- Left upright of a cupboard's 19 mm thick front frame, and its front foot. Indoors; 120 a year.
- Datum: ground, front face, and the edge facing the openings.
- A glide 4 mm high and 16 mm wide sits under the foot, 31 mm out from that edge and mid-thickness; its 3 x 25 mm screw reaches 22.5 mm into the wood. The cupboard's top rests at 1,251 mm.
- Three rails meet the edge, centred 126, 1,086 and 1,226 mm up. Tenons: 30 high, 6.8 thick, 21 mm long, mid-thickness.
- An 18 mm side panel stands behind, centred 52.5 mm out, with a full-height tongue 6.8 thick and 8 mm long.
- A drawer bearer meets the back 9.5 mm out, 1,156 mm up. Tenon: 30 high, 6.8 thick, 11 mm long; up to 340 N down.
- Hinge screws, 3 x 16 mm, enter the edge mid-thickness at 212, 270, 942 and 1,000 mm.
- Foot load: up to 1.1 kN.

This one board joins everything at the corner, so I make it of oak with the grain upright, planed, sawn and routed. It is 62 mm wide. The side panel's outer face lies at 61.5 mm, so the stile stands 0.5 mm proud and the panel never has to be sanded flush.

The panel's tongue gets a groove 7 mm wide and 9 mm deep over the full length, with a 6 mm lip outside it. The rail mortises are 7 mm wide and 22 mm deep, and the bearer's is 12 mm deep: 0.2 mm of play for glue and 1 mm of room at the bottom. Their ends are square, with drilled corners, so they also locate the tenons in height.

The foot is pressed hardest over its glide: 1.1 kN on about 200 mm² is 5.5 MPa, which is little for oak along the grain. Hinge and glide screws get 2 mm pilots. The outer front edge is rounded to 1.5 mm.

The model, in CadQuery:

```python
"""Left front stile. Origin on the ground, under the middle of the edge that faces the openings; the front face is at y = -9.5."""

import cadquery as cq

BOARD = 19
PLY = 18
GROOVE, FIT, ROOM = 7, 0.2, 1  # width of mortises and grooves, play for glue, room at their bottom
TENON, STUB, TONGUE, SHOULDER = 21, 11, 8, 10  # lengths into an edge, into a face and into a groove; edge shoulder
EASE = 1.5
SMALL_PILOT = (2, 15)
GLIDE_PILOT = (2, 24)
WIDTH = 1040
HEIGHT = 1270
STILE = 62
RAIL = 50
FOOT_H = 101
DRAWER_OPENING = 90
CASE_H = HEIGHT - BOARD
SIDE_SET = 0.5  # the face frame stands proud of the sides, so that no veneer has to be sanded flush
SIDE_X = (WIDTH - PLY) / 2 - SIDE_SET
JAMB_X = WIDTH / 2 - STILE
DRAWER_Z = CASE_H - RAIL - DRAWER_OPENING / 2
RAIL_Z = BOTTOM_RAIL_Z, MIDDLE_RAIL_Z, TOP_RAIL_Z = FOOT_H + RAIL / 2, DRAWER_Z - (DRAWER_OPENING + RAIL) / 2, CASE_H - RAIL / 2
MORTISE_L, CORNER_HOLE, CORNER_INSET = RAIL - 2 * SHOULDER + FIT, 3.5, 0.75
CORNER_PITCH = MORTISE_L - 2 * CORNER_INSET, GROOVE - 2 * CORNER_INSET
GLIDE_H = 4
LEG_L = CASE_H - GLIDE_H
GAP = 2
DOOR_H = MIDDLE_RAIL_Z - BOTTOM_RAIL_Z - RAIL - 2 * GAP
DOOR_Z = (MIDDLE_RAIL_Z + BOTTOM_RAIL_Z) / 2
HINGE_INSET = 88
FRAME_LEAF_SCREW_Z = (-29, 29)
HINGE_Z = [DOOR_Z + s * (DOOR_H / 2 - HINGE_INSET) for s in (-1, 1)]
LEFT = -1


def mortise(plane, points, depth):
    """Square-ended, so that it locates the tenon both ways; its corners are drilled out before it is routed."""
    dx, dy = CORNER_PITCH
    corners = [(x + i * dx / 2, y + j * dy / 2) for x, y in points for i in (-1, 1) for j in (-1, 1)]
    slots = cq.Workplane(plane).pushPoints(points).rect(MORTISE_L, GROOVE).extrude(-depth)
    holes = cq.Workplane(plane).pushPoints(corners).circle(CORNER_HOLE / 2).extrude(-depth)
    return slots.union(holes)


hand = LEFT

# Faces of the stile; local x runs up its length on the jamb and the back, and across its width on the foot
jamb = cq.Plane(origin=(0, 0, 0), xDir=(0, 0, 1), normal=(-hand, 0, 0))
back = cq.Plane(origin=(0, BOARD / 2, 0), xDir=(0, 0, 1), normal=(0, 1, 0))
foot = cq.Plane(origin=(hand * STILE / 2, 0, GLIDE_H), xDir=(1, 0, 0), normal=(0, 0, -1))

stile = (
    cq.Workplane("XY", origin=(hand * STILE / 2, 0, GLIDE_H))
    .box(STILE, BOARD, LEG_L, centered=(True, True, False))
    .edges("|Z and <X and <Y")
    .fillet(EASE)
)

# Groove for the side, open at both ends
groove = (
    cq.Workplane(back)
    .center(CASE_H - LEG_L / 2, hand * (SIDE_X - JAMB_X))
    .rect(LEG_L + GROOVE, GROOVE)
    .extrude(-(TONGUE + ROOM))
)

stile = (
    stile.cut(groove)
    .cut(mortise(jamb, [(z, 0) for z in RAIL_Z], TENON + ROOM))
    .cut(mortise(back, [(DRAWER_Z, hand * STILE / 2 + hand * (BOARD - STILE) / 2)], STUB + ROOM))
    .copyWorkplane(cq.Workplane(jamb))
    .pushPoints([(z + dz, 0) for z in HINGE_Z for dz in FRAME_LEAF_SCREW_Z])
    .hole(*SMALL_PILOT)
    .copyWorkplane(cq.Workplane(foot))
    .pushPoints([(0, 0)])
    .hole(*GLIDE_PILOT)
)

result = stile
```
